Design the cover for the motor and electrics of a small bench grinder, 3,000 a year. Its left end is closed by a separate wall; its right end meets an upright frame at x 95.5.

Datum: the base's front left corner, z up from its top (mm).
- Motor: 42.2 across, axis at y 136, z 44.5, from x 25 to 95.5. Air enters at its left end and leaves near its right.
- Base screws, M4 from below: x 32 and 78, y 80.5 and 167.3.
- Board stand-offs at x 22 and 72, y 147. A foot screw's tip stands 1.5 high at x 14, y 164.
- Front at y 72: potentiometer at x 47.5, z 21, M7 bush, 2.5 peg 10 to its right.
- Rear: M8 power socket at x 52, z 15.
- A hex key must reach a spindle screw at x 14, y 136 from above.
- Blades lie across a belt at z 58, ahead of y 110, and stick out to the left.
- Sparks fly rearward, left of x −6.

Only the motor needs height, so the section is stepped. The front box is 45 mm high, which leaves 13 mm below a blade on the belt. Behind y 112 the hood rises to 71 mm, 4 mm clear of the motor.

It is one strip of 1.2 mm DC01, laser cut, folded six times and powder coated. At 3,000 a year this avoids a drawing die. The flanges are folded first and the front wall last, so that the punch can get in.

The front flange turns inward. The rear one turns outward, because inward it would hit the board's stand-offs; its left end is cut away around the foot's screw. Both take M4 clinch nuts.

Two groups of five slots, 3 × 24 mm, sit in the rear wall near the motor's two ends, to the side of the sparks.

A 16 × 4.5 mm slot in the hood admits the hex key. It lies 3 mm behind the axis, so the spindle is turned about 6° to meet the key.

The model, in FreeCAD:

```python
"""Housing."""

import FreeCAD as App
import Part
from FreeCAD import Vector

SHEET = 1.2
BEND_R = 1.3
PANEL_PLAY = 0.5
CLINCH_HOLE = {4: 5.4, 5: 6.4}
HOUSING_W, FRONT_Y, STEP_Y, BACK_Y, BOX_H, HOOD_H = 95, 72, 112, 160, 45, 71
KEY_SLOT, KEY_SLOT_AT = (16, 4.5), (13, 139)
FLANGE, FLANGE_HOLE, FLANGE_XS, REAR_FLANGE_X = 16, 8.5, (32, 78), 22
SOCKET_X = 52
SOCKET_Z = 15
SOCKET_D = 8
VENTS, VENT_W, VENT_L, VENT_PITCH, VENT_Z = 5, 3, 24, 6, 48  # in the rear wall, out of the sparks' way
INLET_X, OUTLET_X = 32, 76  # by the motor's brush end and by its fan
FLANGE_SCREWS = [(x, y + FLANGE_HOLE) for y in (FRONT_Y, BACK_Y - SHEET) for x in FLANGE_XS]
KNOB_X = HOUSING_W / 2
KNOB_Z = 21
BUSH_D = 7
POT_PEG = 10
POT_PEG_D = 2.5

X, Y, Z = Vector(1, 0, 0), Vector(0, 1, 0), Vector(0, 0, 1)


def bends(shape, points):
    """The edges along X that pass through the given (y, z) points."""
    def at_bend(edge):
        c = edge.CenterOfMass
        return any(abs(c.y - y) < 0.01 and abs(c.z - z) < 0.01 for y, z in points)
    return [edge for edge in shape.Edges if at_bend(edge)]


def slot(centre, length, width, along, through):
    """Cutter for a round-ended slot, one sheet deep."""
    end = along * ((length - width) / 2)
    tip = along * (length / 2)
    side = along.cross(through) * (width / 2)
    wire = Part.Wire([
        Part.LineSegment(centre - end - side, centre + end - side).toShape(),
        Part.Arc(centre + end - side, centre + tip, centre + end + side).toShape(),
        Part.LineSegment(centre + end + side, centre - end + side).toShape(),
        Part.Arc(centre - end + side, centre - tip, centre - end - side).toShape(),
    ])
    return Part.Face(wire).extrude(through * SHEET)


# outside of the sheet from the front flange to the rear one, then back along the inside
outside = [(FRONT_Y + FLANGE, 0), (FRONT_Y, 0), (FRONT_Y, BOX_H), (STEP_Y, BOX_H),
           (STEP_Y, HOOD_H), (BACK_Y, HOOD_H), (BACK_Y, SHEET), (BACK_Y - SHEET + FLANGE, SHEET)]
inside = [(BACK_Y - SHEET + FLANGE, 0), (BACK_Y - SHEET, 0), (BACK_Y - SHEET, HOOD_H - SHEET),
          (STEP_Y + SHEET, HOOD_H - SHEET), (STEP_Y + SHEET, BOX_H - SHEET),
          (FRONT_Y + SHEET, BOX_H - SHEET), (FRONT_Y + SHEET, SHEET), (FRONT_Y + FLANGE, SHEET)]
hollow = [outside[3], outside[6], inside[2], inside[3], inside[5], inside[6]]
round_ = [outside[1], outside[2], outside[4], outside[5], inside[1], inside[4]]

profile = Part.makePolygon([Vector(0, y, z) for y, z in outside + inside + outside[:1]])
housing = Part.Face(profile).extrude(X * HOUSING_W)
housing = housing.makeFillet(BEND_R, bends(housing, hollow))
housing = housing.makeFillet(BEND_R + SHEET, bends(housing, round_))

# clears the rear foot's screw
housing = housing.cut(
    Part.makeBox(2 * REAR_FLANGE_X, 2 * FLANGE, 6 * SHEET,
                 Vector(-REAR_FLANGE_X, BACK_Y - FLANGE, -3 * SHEET))
)
# upright edges at the free end of the rear flange
corners = [edge for edge in housing.Edges
           if abs(edge.CenterOfMass.y - (BACK_Y - SHEET + FLANGE)) < 0.01
           and abs(edge.CenterOfMass.z - SHEET / 2) < 0.01]
housing = housing.makeFillet(3, corners)

# the hex key reaches the arbor's set screw here
housing = housing.cut(slot(Vector(*KEY_SLOT_AT, HOOD_H), *KEY_SLOT, X, -Z))

housing = housing.cut(
    Part.makeCylinder((BUSH_D + PANEL_PLAY) / 2, SHEET, Vector(KNOB_X, FRONT_Y, KNOB_Z), Y)
)
housing = housing.cut(
    Part.makeCylinder((POT_PEG_D + PANEL_PLAY) / 2, SHEET, Vector(KNOB_X + POT_PEG, FRONT_Y, KNOB_Z), Y)
)

housing = housing.cut(
    Part.makeCylinder((SOCKET_D + PANEL_PLAY) / 2, SHEET, Vector(SOCKET_X, BACK_Y, SOCKET_Z), -Y)
)
vents = [(x + (i - (VENTS - 1) / 2) * VENT_PITCH, VENT_Z) for x in (INLET_X, OUTLET_X) for i in range(VENTS)]
housing = housing.cut([slot(Vector(x, BACK_Y, z), VENT_L, VENT_W, Z, -Y) for x, z in vents])

housing = housing.cut(
    [Part.makeCylinder(CLINCH_HOLE[4] / 2, SHEET, Vector(x, y, 0)) for x, y in FLANGE_SCREWS]
)

result = housing
Part.show(result)
```
